This is the hundredths wheel of a micropipette's three-ring counter. The dial's spindle turns it, and one turn is 0.1 µL. Sizes in mm, heights from the end of the fixed ABS post that carries it.

- Post: 7.5 across at its end, widening 0.6° a side downwards. The next ring ends at -2.85.
- Spindle: a steel hexagon, 4.5 across flats. It enters from above, slides 11.75 and brings up to 30 N mm.
- Pinion: axis 8.3 away, eight teeth of module 0.6 with a profile shift of +0.3 module, 6.1 across the tips, ending alternately at -2.0 and -0.9. It makes a quarter turn for each turn of the wheel and is locked in between.
- Click spring: two opposite bumps of radius 0.8, 5.55 from the axis, press down with about 1 N each and must find ten positions. Its plate starts at 2.8 and has an 8.2 hole.
- Read from the side, in a 13.1 well.
- Yearly number: 50,000.

The wheel has to turn with the spindle while the spindle slides through it. It is moulded in POM, which runs dry on both steel and ABS. The hexagonal hole is 4.65 mm across flats, 0.15 mm over the spindle, and has a funnel at the top because the spindle enters there. A hub carries the hole up through the click spring's plate.

A face inside the wheel rests on the end of the post, so the bumps' push does not load the rings below. The bore has 0.08 mm of play a side, which keeps the teeth in mesh.

Two teeth under the drum move the pinion a quarter turn. Above them the drum has one notch. The pinion's long teeth ride on the drum and cannot turn until the notch comes by.

Ten notches on top, 0.3 mm deep, give one click for each 0.01 µL. Ten ticks mark the drum; figures still have to be added.

The part in CadQuery (millimetres):

```python
"""Drive ring. It turns on the end of the fixed post, which takes the click spring's thrust.

The origin is the ring's lower end, 2.8 below the end of the post. RING_Z, POST_TOP and COUNTER_SEAT
are heights in the whole pipette, where the post ends at 151.
"""

from math import acos, cos, pi, radians, sin, tan
import cadquery as cq

DRAFT = 0.6
TAPER = tan(radians(DRAFT))
PLAY = 0.2
COUNTER_SEAT = 155.4
HEX_AF = 4.5
HEX_LEAD = 1.2
RING_Z = 137.4
RING_PITCH = 5.4
RING_R = 6.3
DIGITS = 10
TICK = 0.4
MODULE = 0.6
RING_TEETH = 20
SHIFT = 0.3
BACKLASH = 0.1
RING_ROOT = 5.15
BAND = 1.1
DRUM_H = 3
POST_R = 3.9
POST_TOP = 151
POST_PLAY = 0.08
HUB_R = 3.9
NOTCH_R = 1
NOTCH_DEPTH = 0.3
CLICK_T = 1.6
ARM_R = 5.55
ARM_W = 1.5
CLICK_Z, DRIVE_Z = COUNTER_SEAT - CLICK_T, RING_Z + 2 * RING_PITCH
TRACK_Z = CLICK_Z - PLAY


def tooth(count, shift, root, tip):
    """One involute tooth of 20 degrees that points along x."""
    pressure = radians(20)
    base, flank = MODULE * count / 2 * cos(pressure), []
    for r in (root + (tip - root) * k / 5 for k in range(6)):
        roll = acos(min(1, base / r))
        half = (pi / 2 + 2 * shift * tan(pressure) - BACKLASH / MODULE) / count + tan(pressure) - pressure - tan(roll) + roll
        flank.append((r * cos(half), r * sin(half)))
    right = [(x, -y) for x, y in reversed(flank)]
    return (
        cq.Workplane("XY")
        .moveTo(root - 0.3, 0)
        .lineTo(*flank[0])
        .spline(flank[1:], includeCurrent=True)
        .lineTo(*right[0])
        .spline(right[1:], includeCurrent=True)
        .close()
    )


def drum(height):
    """A counter drum with ten ticks, and under it two carry teeth with a notch between them."""
    step = 360 / RING_TEETH
    ring_tooth = tooth(RING_TEETH, -SHIFT, RING_ROOT, RING_R).extrude(2 * BAND)
    body = cq.Workplane("XY").circle(RING_ROOT).extrude(2 * BAND)
    for angle in (-step / 2, step / 2):
        body = body.union(ring_tooth.rotate((0, 0, 0), (0, 0, 1), angle))

    half_width = 7 * tan(radians(step / 2))
    gap = (
        cq.Workplane("XY", origin=(0, 0, BAND))
        .polyline([(0, 0), (7, -half_width), (7, half_width)])
        .close()
        .extrude(BAND)
    )
    band = cq.Workplane("XY", origin=(0, 0, BAND)).circle(RING_R).extrude(BAND).cut(gap)
    rim = cq.Workplane("XY", origin=(0, 0, 2 * BAND)).circle(RING_R).extrude(height - BAND)
    ticks = (
        cq.Workplane("XY", origin=(0, 0, BAND))
        .polarArray(RING_R, 0, 360, DIGITS)
        .rect(TICK, TICK)
        .extrude(DRUM_H)
    )
    return body.union(band).union(rim).cut(ticks)


seat, track, top = (z - DRIVE_Z for z in (POST_TOP, TRACK_Z, COUNTER_SEAT))
bore, socket = POST_R + POST_PLAY - 2 * RING_PITCH * TAPER, (HEX_AF + 0.15) / 2

ring = (
    drum(track - BAND)
    .union(cq.Workplane("XY").circle(HUB_R).extrude(top))
    .cut(cq.Workplane(obj=cq.Solid.makeCone(bore, bore - seat * TAPER, seat)))
)

# click notches
notch_length = ARM_W + 0.6
notch = (
    cq.Workplane("YZ", origin=(ARM_R - notch_length / 2, 0, track - NOTCH_DEPTH + NOTCH_R))
    .circle(NOTCH_R)
    .extrude(notch_length)
)
for k in range(DIGITS):
    ring = ring.cut(notch.rotate((0, 0, 0), (0, 0, 1), (k + 0.5) * 360 / DIGITS))

# the spindle slides in this hexagon
hexagon = (
    cq.Workplane("XY")
    .polygon(6, 2 * socket / cos(pi / 6))
    .extrude(top)
    .rotate((0, 0, 0), (0, 0, 1), -180 / DIGITS)
)
lead = cq.Solid.makeCone(socket - 0.1, socket + 0.5, HEX_LEAD, pnt=cq.Vector(0, 0, top - HEX_LEAD))

result = ring.cut(hexagon).cut(cq.Workplane(obj=lead))
```
